This part closes a water tank and carries a 1.5 mm steel tray with a motor and pump, about 8 kg. Positions are x, y from the tank's centre, with the rear at −y. The tank's rim is 390 x 275 mm with 19 mm corners. The tray is fixed at x −34 and 158, y ±97, and a capacitor at (158, 66). A terminal strip at (141, −72) and (157, −72) and wire clips at (122, −90) and (159, −12) must stay clear of water lying on the tray. Through the part pass an 85 mm column at (87, −15), a 10 mm spigot at (7, −15), a 9 mm hose at (−10, −76) and two M16 valve bodies at (41.3, 82.8) and (−24.5, −5.4), gripped over 9 mm with shoulders 6 mm above the tray's underside. A loose lid with a 107 x 229 mm lip sits at (−121, 0). The lid's flange, 126 x 248 mm, and a hood over the tray, 231 x 249 mm at its foot and centred at (62, 0), stand on the part. Vapour rises from below; 4,000 a year.

So many bosses, holes and pillars in one piece call for a moulding, and vapour and water for polypropylene. The plate is 3 mm thick and 400 x 285 mm over its skirt, which surrounds the rim with 1.6 mm of play, so the deck lifts off without tools.

Ribs 9 mm deep and 2 mm thick, three one way and two the other, stiffen it under the tray. The bosses for the tray's screws are closed at the bottom, so vapour does not reach the threads. Round each valve, hose and spigot a collar rises 6 mm, through the tray, so a puddle on the tray does not run down through these openings. With the plate, the collars give the valves their 9 mm grip.

Terminal strip and wire clips stand on 14 mm pillars, above such a puddle. The lid's opening is 108.5 x 231 mm, loose enough to drop the lid in. Everything draws straight up and down.

The part in CadQuery (millimetres):

```python
"""Deck."""

from math import cos, radians, sin, tan
import cadquery as cq

WALL = 3  # of the large mouldings
PORT_HOLE = 16.5
DECK_W, DECK_D, DECK_R, SKIRT = 400, 285, 24, 22
BORDER, SUNK = 14.5, 1  # the raised edge round the field that lid and hood stand on
DECK_RIBS_X, DECK_RIBS_Y, RIB_H = (-58, 22, 142), (-88, 62), 9
COLLAR_H, COLLAR_WALL = 6, 2.5
LID_X = -121
DOME_W = 107
DOME_D = 229
HOOD_X = 62
HOOD_W = 231
HOOD_D = 249
PANEL_Y = HOOD_D / 2 - WALL - 0.5
INLET_AT = (-10, 25.5)
CHASSIS_SCREWS = [(HOOD_X + dx, y) for dx in (-96, 96) for y in (-97, 97)]
STRIP_AT, STRIP_PITCH, CAPACITOR_AT, CAPACITOR_EAR = (149, -72), 8, (127, 66), 31
PILLAR_H = 14
MOTOR_X = 87
MOTOR_Y = -15
COLUMN_TOP = 42.5
RISER_R = 80
WATER_HOSE = 9
HEADER_X = MOTOR_X - RISER_R
BRANCH_Y = 45
FEED_D = 10
EJECTOR_TURNS, CHECK_REACH = (57, 120), 63
RETURN_AT = (INLET_AT[0], -76)
CHECKS = [
    (HEADER_X + CHECK_REACH * cos(radians(turn)), MOTOR_Y + s * BRANCH_Y + CHECK_REACH * sin(radians(turn)))
    for s, turn in zip((1, -1), EJECTOR_TURNS)
]
COLLARS = [*[(*c, PORT_HOLE) for c in CHECKS], (*RETURN_AT, WATER_HOSE + 4), (HEADER_X, MOTOR_Y, FEED_D + 1)]  # x, y, bore
STRIP_SCREWS = [(STRIP_AT[0] + s * STRIP_PITCH, STRIP_AT[1]) for s in (-1, 1)]
CAPACITOR_SCREW = (CAPACITOR_AT[0] + CAPACITOR_EAR, CAPACITOR_AT[1])
DECK_SCREWS = [(*p, 4.2) for p in (*CHASSIS_SCREWS, CAPACITOR_SCREW)]  # x, y, size
WIRE_CLIPS = [(122, -90), (159, -12)]
PILLARS = [*[(*p, 2.2) for p in STRIP_SCREWS], *[(*p, 4.2) for p in WIRE_CLIPS]]


def tub(w, d, r, z0, z1, draft):
    """A block with round corners, w x d at z = 0, whose sides lean in by draft as they rise."""
    sections = []
    for z in (z0, z1):
        lean = 2 * z * tan(radians(draft))
        section = cq.Sketch().rect(w - lean, d - lean).vertices().fillet(r)
        sections.append(section.moved(cq.Location(cq.Vector(0, 0, z))))
    return cq.Workplane("XY").placeSketch(*sections).loft(ruled=True)


def cone(bottom, top, height, at):
    """An upright cone that stands on the point at."""
    return cq.Workplane(obj=cq.Solid.makeCone(bottom, top, height, cq.Vector(*at)))


def pilot(screw, deep):
    """The cored hole for a tapping screw, downward from z = 0."""
    r = round(0.4 * screw + 0.05, 2)
    return cone(r - deep / 100, r, deep, (0, 0, -deep))


# z = 0 is the sunken field
deck = (
    tub(DECK_W - 1, DECK_D - 1, DECK_R, SUNK - SKIRT, SUNK, 1.5)
    .faces(">Z")
    .edges()
    .fillet(WALL)
    .cut(tub(DECK_W - 1 - 2 * WALL, DECK_D - 1 - 2 * WALL, DECK_R - WALL, -SKIRT, -WALL, 1.5))
    .cut(tub(DECK_W - 2 * BORDER, DECK_D - 2 * BORDER, 11, 0, 2 * SUNK, -5))
)

# ribs
ribs_y = (
    cq.Workplane("XY", origin=(0, 0, -WALL))
    .pushPoints([(x, 0) for x in DECK_RIBS_X])
    .rect(2, 2 * PANEL_Y)
    .extrude(-RIB_H, taper=1)
)
ribs_x = (
    cq.Workplane("XY", origin=(0, 0, -WALL))
    .pushPoints([(DECK_RIBS_X[0] + HOOD_W / 2, y) for y in DECK_RIBS_Y])
    .rect(HOOD_W, 2)
    .extrude(-RIB_H, taper=1)
)
deck = deck.union(ribs_y.union(ribs_x))

for x, y, screw in DECK_SCREWS:  # screw bosses, closed against the vapour
    deck = deck.union(cone(screw + 0.3, screw + 0.6, 14.5, (x, y, -14.5)))
    deck = deck.cut(pilot(screw, 12.5).translate((x, y, 0)))

for x, y, bore in COLLARS:  # collars for check valves and hoses
    deck = deck.union(cone(bore / 2 + COLLAR_WALL, bore / 2 + COLLAR_WALL - 0.2, COLLAR_H, (x, y, 0)))
    deck = deck.cut(cq.Workplane("XY", origin=(x, y, 0)).circle(bore / 2).extrude(COLLAR_H, both=True))

for x, y, screw in PILLARS:
    deck = deck.union(cone(screw + 0.6, screw + 0.3, PILLAR_H, (x, y, 0)))
    deck = deck.cut(pilot(screw, PILLAR_H - 1).translate((x, y, PILLAR_H)))

# openings for filling and for the column
filling = (
    cq.Workplane("XY", origin=(LID_X, 0, -WALL))
    .box(DOME_W + 1.5, DOME_D + 2, WALL, centered=(True, True, False))
    .edges("|Z")
    .fillet(9)
)
column = cq.Workplane("XY", origin=(MOTOR_X, MOTOR_Y, 0)).circle(COLUMN_TOP + 0.8).extrude(-WALL)
deck = deck.cut(filling).cut(column)

result = deck
```
